This part closes the end of a slide's carriage plate and keeps a loose steel wedge from working its way out. Each machine has six, so 360 a year.

Heights count from the slide's underside, and the plate's end face is the other datum. The plate is 38 mm wide and runs from 40.5 to 50 mm high. The housing below it ends at 40 mm. Two grooves open in its top, 10 mm either side of the middle, with a 5 mm mouth. In the end face is an M3 thread, 8 mm deep, on the middle line at 45.2 mm.

The wedge is 15 mm wide and stands 1.8 mm out of the end face, between 39.4 and 41.3 mm high. It weighs 11 g, and a hard stop throws it outward with about 2 N. You may use up to 5 mm beyond the plate's end. The cell is clean and at room temperature.

With 2 N to hold and no heat, plastic will do, and 360 small pieces a year do not justify a mould. I print it in PETG, lying on its outer face, so the pegs and the recess need no support.

The cap is 3 mm thick, follows the plate's 38 mm width and stays 0.5 mm above the housing. A recess 2 mm deep and 15.6 mm wide takes the wedge's tail with 0.2 mm to spare in length. That leaves a 1 mm skin outside, enough for 2 N.

Two pegs, 4.6 mm wide and 2 mm long, enter the grooves' 5 mm mouths. They stop the cap turning, so one M3 screw on the middle line is enough. Its hole is countersunk to 6.8 mm, which keeps the head flush with the outer face.

The model, in CadQuery:

```python
"""Carriage cap. Closes the plate's end (x = 0); two pegs enter the grooves, and a recess shuts the wedge's tail in."""

import math
import cadquery as cq

BOTH = (-1, 1)
CLEAR = {3: 3.4, 4: 4.5, 5: 5.5, 6: 6.6, 8: 9}  # ISO 273
SINK = {3: 6.8, 4: 9}  # for ISO 10642
PROFILE = 40
HALF = PROFILE / 2
GROOVE_OFF = 10  # grooves and cores of the slot 5 profiles, from the middle
SLOT_WIDE = 17
AXLE_Z = 24
BELT_PITCH = 5
BELT_BACK = 1.17
BELT_LAND = 0.57
PULLEY_TEETH = 18
PITCH_R = PULLEY_TEETH * BELT_PITCH / (2 * math.pi)
PULLEY_R = round(PITCH_R - BELT_LAND, 2)
CARRIAGE_UNDER = 40.5
CARRIAGE_TOP = 50
CARRIAGE_CAP = 3
CAP_SCREW_Z = 45.2
CARRIAGE_HALF = HALF - 1  # narrower than its housing: the X carriage passes over the Y carriages
SEAT_TOP = AXLE_Z + PULLEY_R
BELT_TOP = SEAT_TOP + BELT_LAND + BELT_BACK
WEDGE_TAIL = 1.8
WEDGE_THICK = 1.9
WEDGE_PLAY = 0.7
WAY_WIDE = 15.6
WAY_TOP = BELT_TOP + WEDGE_THICK + WEDGE_PLAY


def symmetric(half):
    return half + [(-x, y) for x, y in half[::-1]]


half = [(SLOT_WIDE / 2, CARRIAGE_UNDER), (CARRIAGE_HALF, CARRIAGE_UNDER + 0.7), (CARRIAGE_HALF, CARRIAGE_TOP - 0.2)]
cap = (
    cq.Workplane("YZ")
    .polyline(symmetric(half))
    .close()
    .extrude(CARRIAGE_CAP)
    .edges("|X")
    .filter(lambda e: abs(e.Center().z - (CARRIAGE_UNDER + 0.7)) < 1e-4)
    .fillet(0.5)
    .edges("|X and >Z")
    .fillet(1)
)
pegs = (
    cq.Workplane("YZ")
    .pushPoints([(s * GROOVE_OFF, CARRIAGE_TOP - 2) for s in BOTH])
    .rect(4.6, 3)
    .extrude(-2)
)
recess = (
    cq.Workplane("YZ")
    .moveTo(0, (CARRIAGE_UNDER + WAY_TOP - 0.2) / 2)
    .rect(WAY_WIDE, WAY_TOP - 0.2 - CARRIAGE_UNDER)
    .extrude(WEDGE_TAIL + 0.2)
)

result = (
    cap.union(pegs)
    .cut(recess)
    .faces(">X")
    .workplane(origin=(0, 0, CAP_SCREW_Z))
    .cskHole(CLEAR[3], SINK[3], 90)
)
```
